Cover the electronics on the side of a vehicle's gearmotor. Indoors, IP20, 3,000 a year.

The electronics stand on a plate 104 mm long, 58 mm wide and 6 mm thick. Take x from its middle toward the rear, and height from its underside. Its long edges have M2.5 threads at x = ±40, height 3.

- At the rear end a power plug, 32.5 mm wide and centred, goes in and out between heights 8.6 and 23.6.
- On the long side that faces down are two sockets, 17.9 mm wide at x = -27 and 13.9 mm wide at x = -3, between heights 22.2 and 27. Fingers must get at their plugs. A status lamp at x = -14 must show.
- At the front end, on the middle line, a screw with a 9 mm head, centred at x = -54, must come out past the cover, rising 8 mm.

Nothing inside stands higher than the sockets.

A five-sided box at 3,000 a year doesn't earn a drawing tool, so it is laser-cut from 1 mm DC01, folded and powder-coated.

It is 32 mm high, which leaves 4 mm above the sockets. The long sides reach down over the plate's edges, so the box is 60 mm wide, and four 2.9 mm holes take the screws. The end flaps stop 0.25 mm above the plate. Bends have a 1 mm inner radius and stop short of each other at the corners, so the blank folds without tearing.

The power notch is 33.7 mm wide and reaches up to 24.2 mm, 0.6 mm round the plug. One window, 48.9 by 8 mm, serves both sockets and the lamp. It runs 4.5 mm past the outer sockets for the fingers, and 8 mm is too low for a test finger. A front notch, 10 mm wide and 9 mm high, lets the screw out.

The part in OpenSCAD (millimetres):

```openscad
// Driver cover. A folded box; its bends stop short of each other at the corners.

$fn = 96;

CLEARANCE = 2.9;  // M2.5
FRAME = 60;
BOARD_T = 1.6;
DRIVER_L = 104;
DRIVER_H = 32;
LID_T = 1;
LID_BEND_R = 1;
LID_GAP = 0.25;
BASE_T = 6;
BASE_W = FRAME - 2 * LID_T;
LID_SCREW_XS = [-40, 40];
SCREW_NOTCH_W = 10;
SCREW_NOTCH_Z = 9;
BOSS_H = 1;
SPACER_H = 12;
BOARD_R = 2;
POWER_Z = BASE_T + BOSS_H;
CONTROL_Z = POWER_Z + BOARD_T + SPACER_H;
POWER_HEADER = [32.5, 12, 8.6];
POWER_PLUG_H = 15;
BUS_SOCKET = [13.9, 7.6, 4.8];  // PH, pitch 2
BUS_SOCKET_AT = [-3, -28.5];
IO_SOCKET = [17.9, 7.6, 4.8];
IO_SOCKET_AT = [-27, -28.5];
SOCKET_ROOM = 0.6;
FINGER_ROOM = 4.5;

BEND = LID_BEND_R + LID_T;
FLAP_W = BASE_W - 2 * LID_GAP;
FLAP_END_Z = BASE_T + LID_GAP;
POWER_NOTCH = [POWER_HEADER[0] + 2 * SOCKET_ROOM,
               POWER_Z + BOARD_T + POWER_PLUG_H + SOCKET_ROOM];  // width, top
SIGNAL_WINDOW = [IO_SOCKET_AT[0] - IO_SOCKET[0] / 2 - FINGER_ROOM,
                 BUS_SOCKET_AT[0] + BUS_SOCKET[0] / 2 + FINGER_ROOM,
                 CONTROL_Z - 1,
                 CONTROL_Z + BOARD_T + BUS_SOCKET[2] + SOCKET_ROOM];  // x0, x1, z0, z1; the lamp shows between the sockets
eps = 0.01;

// A rounded rectangle between x0, x1, y0 and y1.
module panel(limits, radius) {
    translate([limits[0], limits[2]])
        offset(r = radius) offset(delta = -radius)
            square([limits[1] - limits[0], limits[3] - limits[2]]);
}

// The top with a bend and a wall on both sides; the walls end at end_z.
module fold(width, length, end_z) {
    inner = width / 2 - LID_T;
    linear_extrude(length, center = true)
        intersection() {
            difference() {
                panel([-width / 2, width / 2, -DRIVER_H, DRIVER_H], BEND);
                panel([-inner, inner, LID_T - DRIVER_H, DRIVER_H - LID_T], LID_BEND_R);
            }
            translate([-width, end_z]) square([2 * width, 2 * DRIVER_H]);
        }
}

// A box centred on x and y that stands on z = 0.
module block(size) {
    translate([-size[0] / 2, -size[1] / 2, 0]) cube(size);
}

module shell() {
    rotate([90, 0, 90]) fold(FRAME, DRIVER_L - 2 * BEND, 0);
    rotate([90, 0, 0]) fold(DRIVER_L, FRAME - 2 * BEND, FLAP_END_Z);
    for (side = [-1, 1]) {
        translate([0, side * (FRAME - LID_T) / 2, 0])
            block([DRIVER_L, LID_T, DRIVER_H - BEND]);
        translate([side * (DRIVER_L - LID_T) / 2, 0, FLAP_END_Z])
            block([LID_T, FLAP_W, DRIVER_H - BEND - FLAP_END_Z]);
    }
}

// A notch in an end flap, open at the bottom.
module notch(x, width, top) {
    translate([x, 0, -eps]) block([2 * BEND, width, top + eps]);
}

difference() {
    shell();
    notch(DRIVER_L / 2, POWER_NOTCH[0], POWER_NOTCH[1]);
    notch(-DRIVER_L / 2, SCREW_NOTCH_W, SCREW_NOTCH_Z);
    rotate([90, 0, 0]) linear_extrude(FRAME) panel(SIGNAL_WINDOW, BOARD_R);
    for (x = LID_SCREW_XS)
        translate([x, 0, BASE_T / 2]) rotate([90, 0, 0])
            cylinder(h = FRAME + 2 * eps, d = CLEARANCE, center = true);
}
```
